- This piece ties the two sides of a grill cart together at the front, above the doorway. It also holds the upper door pivots and the door catches.
- Datum: middle of the cart's lower edge; y to the rear.
- Side flanges: inner faces at y = -263.5, inner edges at x = ±325, M5 holes at x = ±338, z = 532 and 546. The side walls are 707 apart.
- Partition: its front flange, 1 mm thick, lies behind this piece with its front face at y = -261.5, from z = 539 to 560. The M5 screws at z = 546 hold it too.
- Door pivots: pins 8 mm across at x = ±345, y = -286, rising 5 mm from the doors' top edges at z = 561.
- Magnetic catches hang from a face at z = 521, centred on x = ±160; their screws (2.9 mm) are 35 apart at y = -253.6. Each pulls 39 N forward.
- A cylinder whose top reaches z = 505 passes underneath.
- Outdoors, unpainted. Yearly need: 2,000.

The catches want a level face at z = 521, and the side flanges want an upright one, so the rail is an angle. Its flange is 26 mm deep, and the cylinder passes 16 mm below it.

Both catches pulling together bend the rail forward. With 39 N at 178 mm from each end screw, the moment is 6.9 N·m. An angle also bends askew under such a pull; allowing for that, the stress is about 25 MPa and the middle moves about 0.4 mm. That calls for an unbroken flange in 2 mm sheet.

The four holes for the catches' screws are 2.5 mm across, to suit 2.9 mm tapping screws in 2 mm stainless. Holes of 2.3 mm, which serve in thinner sheet, would be 0.2 mm too tight here: the screws would bind and might shear.

The pivots lie ahead of the side flanges. Two tongues fold forward from the web, rooted inside x = 323 so that they pass the flange edges, then reach outward to eyes with 8.3 mm holes. Their undersides are 1.5 mm above the doors.

The whole piece is laser-cut and folded from one blank of stainless 304, so the pivots need no welded brackets.

The part in CadQuery (millimetres):

```python
"""Top rail.

The origin lies at x = 0, y = -263.5, z = 521 from the brief's datum:
on the web's front face, level with the flange's underside.
"""

import cadquery as cq

WIDTH, DEPTH = 710, 530
SIDE, BACK, FRONT = WIDTH / 2, DEPTH / 2, -296  # FRONT: face of doors, tray and control panel
STOUT, PLATE = 1.5, 2  # gauges; every inside bend radius equals its gauge
RELIEF = 2.5  # corner reliefs, in gauges from the outer faces
BOLT_HOLE = 5.5
CATCH_PILOT = 2.5  # for 2.9 mm tapping screws in 2 mm stainless
HANDS = (-1, 1)  # left, right
SIDE_FLANGE = 30
CART_SCREW_X = 338
PARTITION_TOP = 560
WALL = STOUT  # the side panels carry the head and the shelves
INSIDE = (WIDTH - 2 * WALL - 1, DEPTH - 2 * WALL)  # floor, partition and rail lie between them
RAIL_BOTTOM, RAIL_FLANGE = 521, 26  # the flange bears the catches' pull, and the cylinder's collar passes under it
DOOR_H = 561
PIN_IN = 10
TONGUE_GAP = 1.5
TONGUE_EYE = 8
TONGUE_ROOT = 270
PIN_X, PIN_Y = SIDE - PIN_IN, FRONT + PIN_IN
CATCH_X = 160
CATCH_Y = -261
PIVOT_D = 8

SCREW_DROP = 14  # from a bend down to the screws in its flange
PARTITION_SCREW_Z = PARTITION_TOP - SCREW_DROP
BOLTS = [(h * CART_SCREW_X, z) for h in HANDS for z in (11, PARTITION_SCREW_Z - RAIL_BOTTOM)]
CATCH_SCREWS = [(h * CATCH_X + x, CATCH_Y + 7.4 + BACK - WALL) for h in HANDS for x in (-17.5, 17.5)]

BEND = 2 * PLATE  # outside bend radius

top = DOOR_H + TONGUE_GAP + PLATE - RAIL_BOTTOM

# Web and flange
rail = (
    cq.Workplane("YZ")
    .moveTo(0, top - RELIEF * PLATE)
    .lineTo(0, BEND)
    .tangentArcPoint((BEND, 0), relative=False)
    .lineTo(RAIL_FLANGE, 0)
    .lineTo(RAIL_FLANGE, PLATE)
    .lineTo(BEND, PLATE)
    .tangentArcPoint((PLATE, BEND), relative=False)
    .lineTo(PLATE, top - RELIEF * PLATE)
    .close()
    .extrude((INSIDE[0] - 2) / 2, both=True)
)

# Two tongues that fold forward from the web, over the doors
pin_y, rim = PIN_Y + BACK - WALL, PIN_X + TONGUE_EYE
root = (
    cq.Workplane("YZ", origin=(TONGUE_ROOT, 0, 0))
    .moveTo(PLATE, top - 12)
    .lineTo(PLATE, top - BEND)
    .tangentArcPoint((PLATE - BEND, top), relative=False)
    .lineTo(-8, top)
    .lineTo(-8, top - PLATE)
    .lineTo(PLATE - BEND, top - PLATE)
    .tangentArcPoint((0, top - BEND), relative=False)
    .lineTo(0, top - 12)
    .close()
    .extrude(SIDE - SIDE_FLANGE - 2 - TONGUE_ROOT)
)
tongue = (
    cq.Workplane("XY", origin=(0, 0, top - PLATE))
    .moveTo(TONGUE_ROOT, -8)
    .lineTo(TONGUE_ROOT + 20, pin_y - TONGUE_EYE)
    .lineTo(PIN_X, pin_y - TONGUE_EYE)
    .tangentArcPoint((rim, pin_y), relative=False)
    .lineTo(rim, -8)
    .close()
    .moveTo(PIN_X, pin_y)
    .circle(PIVOT_D / 2 + 0.15)
    .extrude(PLATE)
    .union(root)
)
rail = rail.union(tongue).union(tongue.mirror("YZ"))

# Screw holes in the web and the flange
rail = rail.cut(cq.Workplane("XZ").pushPoints(BOLTS).circle(BOLT_HOLE / 2).extrude(8, both=True))
rail = rail.cut(cq.Workplane("XY").pushPoints(CATCH_SCREWS).circle(CATCH_PILOT / 2).extrude(8, both=True))

result = rail
```
